This is the guided wall of a 300 mm square, 3,970 mm long hollow steel ram that lifts a welding robot; the other walls are 8 mm thick. Measured from its lower end and centre line, it takes two guide rails at ±100 mm, each with 27 M12 screws at 105 mm pitch centred at 2,225.5 mm. A rack has 13 M8 screws at 125 mm pitch, 37 mm to one side, centred at 2,355.5 mm. Two stop blocks, each on four M12 screws 48 mm across by 84 mm along, sit 28 mm to the other side at 675.5 and 3,725.5 mm. Two limit switch cams, 16 mm high, are welded on 13 mm to that same side, centred at 1,190.5 and 3,350.5 mm. The rail screws reach 14 mm past the rails. The rack pushes with up to 20 kN. Twenty are built each year.

Rails need a flat seat and deep threads, which an 8 mm wall can't give. This wall is therefore 20 mm S235 plate, 300 mm wide so that it covers the edges of the side walls. It is laser cut and welded to them.

Once the ram is welded and stress relieved, the rail side is ground to 19.5 mm. One pass then sets both rails and the rack in the same plane. The two cams would stand in the wheel's way, so they are welded on only after grinding, with short welds to keep the plate flat. A 14 mm screw reach gives the M12 threads more than one diameter and ends 5.5 mm short of the inner face, clear of the cables inside.

All threads run through, so chips fall out when they are tapped. The rack's 13 screws share 20 kN, about 1.5 kN each. The stops bolt on, so the guide blocks can be slid onto the rails first. Free edges are broken by 0.5 mm before painting.

CAD program (CadQuery, mm):

```python
"""Ram back, rail side up. x = 0 is its centre line; y is the height above the workshop floor, so its lower end lies at y = 3024.5."""

import cadquery as cq

EDGE_BREAK = 0.5
GRIND = 0.5
TABLE = 25 - GRIND
PAD = 20 - GRIND
RAIL_PITCH = 105
Z_RACK_PITCH = 125
BLOCK_H = 60
RACK_HOLE = 14
PINION_D = 72
OVERRUN = 20
Z_BUFFER = (80, 80, 12)
BEAM_W = 450
Y_SEAT = -BEAM_W / 2 - PAD
STOP_T = 30
CARRIAGE_Z = (4090, 5260)
CARRIAGE_BACK = Y_SEAT - BLOCK_H
CARRIAGE_FRONT = CARRIAGE_BACK - TABLE
Z_GAUGE = 200
Z_DRIVE = (-13, 4830)
Z_STOP = (-28, CARRIAGE_FRONT + 4)
RAM = 300
RAM_FOOT_Z = 3000
RAM_TOP = 7000
RAM_CAP = 6
RAM_Z = RAM_FOOT_Z + TABLE
RAM_L = RAM_TOP - RAM_CAP - RAM_Z
Z_RANGE = (-1300, 200)
Z_RAIL, Z_RACK = (2775, 5250), (1700, 5380)  # length, middle
STRIKER, STRIKER_BOLTS = (120, 80, 100), (84, 48)


def row(count, pitch, middle=0):
    return [middle + pitch * (k - (count - 1) / 2) for k in range(count)]


def corners(width, height, x=0, y=0):
    return [(x + a * width / 2, y + b * height / 2) for a in (-1, 1) for b in (-1, 1)]


Z_RAIL_HOLES = row(Z_RAIL[0] // RAIL_PITCH + 1, RAIL_PITCH)
Z_RACK_HOLES = row(Z_RACK[0] // Z_RACK_PITCH, Z_RACK_PITCH)
Z_RACK_X = Z_DRIVE[0] + PINION_D / 2
Z_STOPS = (CARRIAGE_Z[0] - STOP_T, CARRIAGE_Z[1] + STOP_T)  # outer faces
STRIKER_ZS = (
    Z_STOPS[0] - Z_BUFFER[1] - OVERRUN - Z_RANGE[1] - STRIKER[0] / 2,
    Z_STOPS[1] + Z_BUFFER[1] + OVERRUN - Z_RANGE[0] + STRIKER[0] / 2,
)

rails = [(x, Z_RAIL[1] + z) for x in row(2, Z_GAUGE) for z in Z_RAIL_HOLES]
rack = [(-Z_RACK_X - RACK_HOLE, Z_RACK[1] + z) for z in Z_RACK_HOLES]
strikers = [p for z in STRIKER_ZS for p in corners(*STRIKER_BOLTS[::-1], -Z_STOP[0], z)]

result = (
    cq.Workplane("XY", origin=(0, RAM_Z + RAM_L / 2, 0))
    .box(RAM, RAM_L, PAD, centered=(True, True, False))
    .faces("<Z or >Z")
    .edges()
    .chamfer(EDGE_BREAK)
    .faces(">Z")
    .workplane(origin=(0, 0, 0))
    .pushPoints(rails + strikers)
    .hole(12)
    .pushPoints(rack)
    .hole(8)
)
```
